This leg joins the base disc of a floating laboratory platform to the deck above it. Heights are from the disc's top, radii from the platform's axis. At the foot an M5 bolt comes down at radius 154 mm and an M3 screw comes up at 166 mm. The deck's underside is 136 mm up, held by two M4 countersunk screws from above at 88 and 101 mm; its edge, 7 mm thick, ends at 109 mm. Wires run down the leg and need tying. Somebody may lift the whole 5.2 kg platform by this corner of the deck, which puts 51 N on one leg. Four are made a year, for indoor use.

Deck screws and foot bolt are about 60 mm apart in radius, so the leg leans and lifting bends it. I print it in PETG on its side, so that the layers run from foot to head and bending doesn't peel them.

It is 31 mm wide. The M5 bolt sits in a 13 mm well whose floor is 12 mm above the disc, open upwards for the key. Counting only the 9 mm walls beside the well, about 24 mm deep, 51 N × 50 mm / 1,700 mm³ gives 1.5 MPa. The M3 screw meets a nut pushed in from the outer face.

Two M4 inserts take the deck, and a lip rising 8 mm just outside its edge locates it. Three slots through the leg take cable ties.

The model, in CadQuery:

```python
"""Front leg. x is the radius from the platform's axis; the disc's top is at z = 40."""

import math
import cadquery as cq

CLEAR = {2.5: 2.9, 3: 3.4, 4: 4.5, 5: 5.5, 6: 6.6}
INSERT_M4 = (5, 6)
BASE_D = 350
BASE_TOP = 40
LEG_W, LEG_EDGE = 31, 1.2
LEG_FOOT = [(138, 63), (138, BASE_TOP), (172, BASE_TOP), (171, 64)]
LEG_SHOULDER = (125, 174)
LEG_HEAD = [LEG_SHOULDER, (111, 184), (109.5, 184), (109.5, 176), (80, 176), (80, 166), (104, 163)]
LEG_KNEE = (127, 122)
LEG_BOLT_R, LEG_WELL_D, LEG_WELL_FLOOR = 154, 13, 52
LEG_TOE_R, LEG_NUT_Z = 166, 45
LEG_DECK_SCREWS = (88, 101)
LEG_TIE_SLOTS = [(130, 145), (124, 139), (137, 126)]
LEG_PANEL = (142, 171)  # heights of the shallow panel in the outer face
DECK_UNDER = 176
DECK_CORNER = 109


def posts(d, points, span):
    return (
        cq.Workplane("XY", origin=(0, 0, span[0]))
        .pushPoints(points)
        .circle(d / 2)
        .extrude(span[1] - span[0])
    )


LEG_SLOPE = math.degrees(math.atan2(LEG_FOOT[-1][0] - LEG_SHOULDER[0], LEG_SHOULDER[1] - LEG_FOOT[-1][1]))


def leg_face(z):
    """A place on a front leg's outer face, its z axis pointing out of it."""
    r = LEG_SHOULDER[0] + (LEG_SHOULDER[1] - z) * math.tan(math.radians(LEG_SLOPE))
    return cq.Workplane(cq.Plane(cq.Location((r, 0, z), (0, 90 - LEG_SLOPE, 0))))


def leg_slot(r, z):
    """A tie slot's place, its z axis running up the leg."""
    return cq.Workplane(cq.Plane(cq.Location((r, 0, z), (0, -LEG_SLOPE, 0))))


leg = (
    cq.Workplane("XZ")
    .polyline([*LEG_FOOT, *LEG_HEAD, LEG_KNEE])
    .close()
    .extrude(LEG_W / 2, both=True)
    .faces("|Y")
    .edges("not #Z")
    .filter(lambda e: not (e.Center().z > DECK_UNDER and e.Center().x < DECK_CORNER + 1))
    .chamfer(LEG_EDGE)
)

leg = (
    leg.cut(posts(LEG_WELL_D, [(LEG_BOLT_R, 0)], (LEG_WELL_FLOOR, DECK_UNDER)))
    .edges("%ELLIPSE")
    .fillet(0.5)  # the well's lip is rounded to a bead's width
)

nut_top = LEG_NUT_Z + 2.7
nut_slot = cq.Workplane("XY", origin=(LEG_TOE_R - 3.4, 0, LEG_NUT_Z)).box(
    BASE_D / 2 - (LEG_TOE_R - 3.4), 5.8, nut_top - LEG_NUT_Z, centered=(False, True, False)
)
nut_roof = (
    cq.Workplane("YZ", origin=(LEG_TOE_R, 0, 0))
    .polyline([(-2.9, nut_top), (2.9, nut_top), (0, nut_top + 2.9)])
    .close()
    .extrude(6.8 / 2, both=True)
)
leg = (
    leg.cut(posts(CLEAR[5], [(LEG_BOLT_R, 0)], (BASE_TOP, LEG_WELL_FLOOR)))
    .cut(posts(CLEAR[3], [(LEG_TOE_R, 0)], (BASE_TOP, LEG_WELL_FLOOR)))
    .cut(nut_slot)  # takes an M3 nut
    .cut(nut_roof)
)

leg = leg.cut(posts(INSERT_M4[0], [(r, 0) for r in LEG_DECK_SCREWS], (DECK_UNDER - INSERT_M4[1] - 2, DECK_UNDER)))

leg = leg.cut(leg_face(sum(LEG_PANEL) / 2).box(LEG_PANEL[1] - LEG_PANEL[0], LEG_W - 5, 1.6))
for r, z in LEG_TIE_SLOTS:
    leg = leg.cut(leg_slot(r, z).box(3, LEG_W, 5.5))

result = leg
```
